We need the frame that holds a pipette's display window flush in its grip. 50,000 a year; steam at 121 °C, ethanol wiping, no glue.

Heights count from the lower end of the hood's recess, depths from its flat floor.
- Recess: 17.6 mm wide, 46.2 high, lower corners R7.5. A tongue of the hood, 15.6 wide, hangs in from the top down to height 36.7.
- Floor: 2 mm thick, with two centred openings: 5.2 wide at heights 3.3 to 8.9, and 8.6 wide at 16.8 to 34.9. Behind the lower one, 1.5 mm is free, up to 3 mm to each side of the centre.
- Outer face: flush with the grip, 4.7 above the floor at the centre, 1.7 at the sides, about 3.4 at the lower end.
- Window: 11 x 18.5 mm, at heights 16.6 to 35.1, its back 2.5 above the floor. Its snaps, 9.3 across, go through to the upper opening and clamp the frame there.

The window clamps the upper half, so the frame needs a fastening of its own only at the lower end. It is moulded in PP, which flexes well in short snaps and carries no load here.

Two legs pass through the 5.2 mm opening. They measure 5.9 mm over the barbs, so each bends 0.35 mm. Rooted at the recess floor they would be 2.15 mm long and strained about 13%. A cross slot 1.6 mm deep in the back lengthens them to 3.75 mm and brings the strain to about 4%.

The slot is 12 mm across, centred. If it ran out through both sides, where the frame is only 1.7 mm thick, it would leave a skin of about 0.1 mm at the visible edge, too thin to mould soundly. At 12 mm it leaves at least 1.7 mm over its ends, and 3 mm beside each barb for the mould's lifters.

The window lies in an 11.2 x 18.7 mm pocket, with 0.1 mm of room all round. Its ledge is 0.85 mm wide at each side, and the 9.5 mm opening inside it lets the window's barbs pass freely. Two horns, 0.8 mm wide, run up beside the hood's tongue. Below the window a 2.2 mm deep pocket cores out the thickest area, leaving 2.5 mm and less risk of a sink mark on the face.

The model, in FreeCAD:

```python
"""Surround. The lower end of the hood's recess is at Z = 45.4, its floor at X = 17; the outer face looks to +X."""

import math
import FreeCAD as App
import Part
from FreeCAD import Vector

DRAFT = 0.6
HALF = 12
REAR = -11.5
LOW_FRONT = 16.7
FRONT = 21.7
FULLNESS = (0.75, 0.85)
BULGE = [(38, LOW_FRONT), (42.5, 19), (46, 20.6), (49, 21.4), (53, FRONT)]  # height, front
HOOK_Z = 104
SEAM_X = 15
PANEL_X = 17
PANEL_W, PANEL_Z, HORN_W, HORN_Z = 17.4, (45.5, 82), 0.8, 91.5
WINDOW_W = 11
WINDOW_Z = (62, 80.5)
WINDOW_X = 19.5
OPENING_W, OPENING_Z, LEG_T, BARB, BARB_L, SNAP_PLAY = 8.6, (62.2, 80.3), 1.15, 0.45, 1.2, 0.15  # the floor's upper opening, then the snap legs
PANEL_LEG_X = 18.6
PANEL_LEG_W = 5.2
PANEL_LEG_Z = (49, 54)
PANEL_SLOT_Z = (PANEL_LEG_Z[0] - 0.3, PANEL_LEG_Z[1] + 0.3)
PANEL_SLOT_W = 12  # ends short of the thin sides
PANEL_PLAY = 0.1


def outline(x, *corners):
    """A closed outline at x through square corners (y, z, radius)."""
    points = [Vector(x, y, z) for y, z, _ in corners]
    count = len(points)
    bends = []
    for i, point in enumerate(points):
        radius = corners[i][2]
        back = (points[i - 1] - point).normalize() * radius
        ahead = (points[(i + 1) % count] - point).normalize() * radius
        bends.append((point + back, point + (back + ahead) * (1 - math.sqrt(0.5)), point + ahead))
    edges = []
    for i, (start, middle, end) in enumerate(bends):
        if corners[i][2]:
            edges.append(Part.Arc(start, middle, end).toShape())
        edges.append(Part.makeLine(end, bends[(i + 1) % count][0]))
    return Part.Wire(edges)


def pad(x, u, v, radius=0, inset=0):
    """A rectangle at x over the spans u in Y and v in Z."""
    r = radius - inset if radius else 0
    left, right = u[0] + inset, u[1] - inset
    low, high = v[0] + inset, v[1] - inset
    return outline(x, (left, low, r), (right, low, r), (right, high, r), (left, high, r))


def across(width):
    return -width / 2, width / 2


def egg(front, z):
    """The grip's section: round behind, full in front."""
    x = REAR + HALF
    quarters = []
    for end, (along, out), side in ((front, FULLNESS, -HALF), (REAR, (0.55, 0.55), HALF)):
        for y in (side, -side):
            curve = Part.BezierCurve()
            curve.setPoles([Vector(x, y, z), Vector(x + along * (end - x), y, z), Vector(end, out * y, z), Vector(end, 0, z)])
            quarters.append(curve.toShape())
    return Part.Wire(quarters)


def grip():
    """The outer form of hood and window."""
    bulge = Part.makeLoft([egg(front, z) for z, front in BULGE], True, False, False, 8)
    top = BULGE[-1][0]
    return bulge.fuse(Part.Face(egg(FRONT, top)).extrude(Vector(0, 0, HOOK_Z - top)))


def panel_outline(x, inset=0):
    """The surround seen from the front: a U, with two horns beside the hood's tongue."""
    y = PANEL_W / 2 - inset
    tongue = PANEL_W / 2 - HORN_W + inset
    low, notch, high = PANEL_Z[0] + inset, PANEL_Z[1] - inset, HORN_Z - inset
    radius = 7.5 - inset
    return outline(x, (-y, low, radius), (y, low, radius), (y, high, 0), (tongue, high, 0),
                   (tongue, notch, 0), (-tongue, notch, 0), (-tongue, high, 0), (-y, high, 0))


def legs(root, catch, y, span):
    """Two snap legs that point to -X, their barbs outward"""
    points = [(root, y), (catch, y), (catch, y + BARB), (catch - 0.2, y + BARB), (catch - BARB_L, y - 0.2),
              (catch - BARB_L, y - LEG_T + 0.1), (root, y - LEG_T), (root, y)]
    profile = Part.makePolygon([Vector(px, py, span[0]) for px, py in points])
    leg = Part.Face(profile).extrude(Vector(0, 0, span[1] - span[0]))
    return [leg, leg.mirror(Vector(0, 0, 0), Vector(0, 1, 0))]


depth = 6
panel = Part.makeLoft([panel_outline(PANEL_X),
                       panel_outline(PANEL_X + depth, depth * math.tan(math.radians(DRAFT)))], True, True)
surround = grip().common(panel)

window = pad(WINDOW_X, across(WINDOW_W + 2 * PANEL_PLAY), (WINDOW_Z[0] - PANEL_PLAY, WINDOW_Z[1] + PANEL_PLAY), 0.5)
surround = surround.cut(Part.Face(window).extrude(Vector(3, 0, 0)))
opening = pad(PANEL_X, across(OPENING_W + 2 * BARB), OPENING_Z)
surround = surround.cut(Part.Face(opening).extrude(Vector(3, 0, 0)))

# a pocket cores it out, and a cross slot gives its legs their length
depth = 2.2
pocket_z = (PANEL_SLOT_Z[1] + 1.2, WINDOW_Z[0] - 1.5)
pocket = Part.makeLoft([pad(PANEL_X, across(OPENING_W), pocket_z, 1),
                        pad(PANEL_X + depth, across(OPENING_W), pocket_z, 1, depth * math.tan(math.radians(2)))], True, True)
surround = surround.cut(pocket)
slot = pad(PANEL_X, across(PANEL_SLOT_W), PANEL_SLOT_Z)
surround = surround.cut(Part.Face(slot).extrude(Vector(PANEL_LEG_X - PANEL_X, 0, 0)))
surround = surround.fuse(legs(PANEL_LEG_X, SEAM_X - SNAP_PLAY, PANEL_LEG_W / 2 - PANEL_PLAY, PANEL_LEG_Z))

result = surround.removeSplitter()
Part.show(result)
```
